A drone's compass and satellite receiver must stand clear of its power wiring. This part carries them on the hull's side. Datum: a point on the outer wall, which leans 8° inward toward the top.

- Wall: four M3 threads, 13 mm fore and aft and 8.5 mm up and down from the datum. A 5 mm cable port lies 4 mm below it, ringed by an O-ring 13 mm across.
- Receiver box: centred 9 mm inboard and 12 mm aft; it rests on a face 98.5 mm up. Its skirt is 42.3 mm square inside and 5 mm high, with four M3 screws on a 35 mm square. With the skirt, the box is 16 mm high. A gasket 3 mm wide, which passes inside the screws, seals it to this part.
- The board in it is held by two M2 screws, 13.5 mm fore and aft of centre.
- Six cores, 2.1 mm as a bundle, run from port to box, protected from water.
- A carbon tube, 5 mm outside, 3 mm inside and 70 mm long, may be bonded in.
- Sideways knock on the box: 50 N.
- 150 a year.

The knock decides the post. From mid-box to the top of the foot is about 88 mm, so 50 N gives 4.4 N m. A solid 8 mm square nylon post would see 52 MPa, beyond sintered PA12. With the carbon tube inside, the tube takes nearly nine tenths of the moment, at about 350 MPa; at the foot, where it ends, I estimate 30 MPa in the nylon. Above the tube only 30 mm of lever remains: 18 MPa.

The tube goes in from below, into a 5.4 mm bore that is plugged afterwards, and doubles as the cable's way. Above it a 4 mm bore bends into the box. A 45° gusset carries the floor, which is 41.6 mm square and 5 mm thick, hollowed 2 mm except at rim and bosses.

The foot is 36 x 26 x 4 mm, and the post runs into it with a 3 mm radius. Nylon powder printing makes the bent bore without cores. I lay the post flat in the powder, so that bending doesn't pull the layers apart, and seal the surface.

The model, in CadQuery:

```python
"""Mast. The origin is the hull's; the brief's datum lies at (59.03, 61, 42.5). +x points outboard, +y aft, +z up."""

import math
import cadquery as cq

SIDES = (1, -1)
M3_CLEAR = 3.4
INSERT_D = 4
WALL = 2
DECK_Z = 60.5
DECK_HALF = 56.5
SIDE_LEAN = 8
MAST_X, MAST_Y, MAST_W, MAST_BORE = 64.5, 61, 8, 4
MAST_Z = 30
SPAR_L = 70
SPAR_Z = 44
SPAR_SEAT = 5.4
FOOT_Z, FOOT_L, FOOT_H, FOOT_T, FOOT_FILLET = 42.5, 36, 26, 4, 3  # the post blends into its foot
FOOT_SCREWS = [(a * 13, b * 8.5) for a in SIDES for b in SIDES]
RING_DROP = 4
PORT_D = 5
GUSSET_Z = 112
BOX_X = 50
BOX_Y = 73
BOX_Z = 136
BOX_CORNER = 4
BOX_SCREWS = 35
PLATFORM_T, PLATFORM_W = 5, 41.6
BOX_LAND = 3.4
MAST_WAY = [(MAST_Y, GUSSET_Z), (MAST_Y, 117), (MAST_Y + 4, BOX_Z + PLATFORM_T)]  # y, z
WAY_RADIUS = 7
GNSS_HOLES = [(0, s * 13.5) for s in SIDES]


def tan(degrees):
    return math.tan(math.radians(degrees))


def side(z):
    """Half the hull's width at a height."""
    return DECK_HALF + (DECK_Z - z) * tan(SIDE_LEAN)


def wall_plane(s, y, z):
    """A plane on the hull's left (1) or right (-1) wall, looking outward."""
    return cq.Plane(origin=(s * side(z), y, z), xDir=(0, 1, 0), normal=(s, 0, tan(SIDE_LEAN)))


FOOT = wall_plane(1, MAST_Y, FOOT_Z)
PORT = wall_plane(1, MAST_Y, FOOT_Z - RING_DROP)


def box_land(inset):
    """The seal line of the mast box, which passes inside its corner screws."""
    return (
        cq.Sketch()
        .rect(PLATFORM_W - 2 * inset, PLATFORM_W - 2 * inset)
        .rarray(BOX_SCREWS, BOX_SCREWS, 2, 2)
        .circle(3.5 + inset, mode="s")
        .reset()
        .vertices()
        .fillet(0.6)
        .reset()
    )


front, back = MAST_Y - MAST_W / 2, MAST_Y + MAST_W / 2

# post and gusset
mast = (
    cq.Workplane("YZ", origin=(MAST_X, 0, 0))
    .polyline([(front, MAST_Z), (back, MAST_Z), (back, GUSSET_Z), (back + BOX_Z - GUSSET_Z, BOX_Z), (front, BOX_Z)])
    .close()
    .extrude(MAST_W / 2, both=True)
    .cut(cq.Workplane(FOOT).rect(60, 60).extrude(-10))
)
foot = (
    cq.Sketch()
    .rect(FOOT_L, FOOT_H)
    .vertices()
    .fillet(4)
    .reset()
    .push(FOOT_SCREWS)
    .circle(M3_CLEAR / 2, mode="s")
    .reset()
)
mast = (
    mast.union(cq.Workplane(FOOT).placeSketch(foot).extrude(FOOT_T))
    .edges(cq.selectors.BoxSelector((60, front - 1, FOOT_Z), (66, back + 1, DECK_Z)))
    .fillet(FOOT_FILLET)
)

# The floor of the box, with bosses for the board
platform = (
    cq.Workplane("XY", origin=(BOX_X, BOX_Y, BOX_Z))
    .rect(PLATFORM_W, PLATFORM_W)
    .extrude(PLATFORM_T)
    .edges("|Z")
    .fillet(BOX_CORNER - 1)
)
recess = (
    cq.Workplane("XY", origin=(BOX_X, BOX_Y, BOX_Z + PLATFORM_T - WALL))
    .placeSketch(box_land(BOX_LAND).push(GNSS_HOLES).circle(3, mode="s").reset())
    .extrude(PLATFORM_T)
)
platform_top = cq.Workplane("XY", origin=(BOX_X, BOX_Y, BOX_Z + PLATFORM_T))
box_seats = platform_top.rarray(BOX_SCREWS, BOX_SCREWS, 2, 2).circle(INSERT_D / 2).extrude(-PLATFORM_T)
gnss_holes = (
    cq.Workplane("XY", origin=(BOX_X, BOX_Y, BOX_Z + PLATFORM_T))
    .pushPoints(GNSS_HOLES)
    .circle(1.5)
    .extrude(-3.6)
)
mast = mast.union(platform).cut(recess).cut(box_seats).cut(gnss_holes)

# The spar's seat and the lead's way up the post
spar_seat = cq.Workplane("XY", origin=(MAST_X, MAST_Y, 0)).circle(SPAR_SEAT / 2).extrude(SPAR_Z + SPAR_L)
port = cq.Workplane(PORT).circle(PORT_D / 2).extrude(MAST_X - PORT.origin.x)

start, bend, end = MAST_WAY
lean = math.atan2(end[0] - bend[0], end[1] - bend[1])
setback = WAY_RADIUS * math.tan(lean / 2)
way = (
    cq.Workplane("YZ", origin=(MAST_X, 0, 0))
    .moveTo(*start)
    .lineTo(bend[0], bend[1] - setback)
    .tangentArcPoint(
        (bend[0] + setback * math.sin(lean), bend[1] + setback * math.cos(lean)),
        relative=False,
    )
    .lineTo(*end)
    .wire()
)
lead = cq.Workplane("XY", origin=(MAST_X, MAST_Y, GUSSET_Z)).circle(MAST_BORE / 2).sweep(way)

result = mast.cut(spar_seat).cut(port).cut(lead)
```
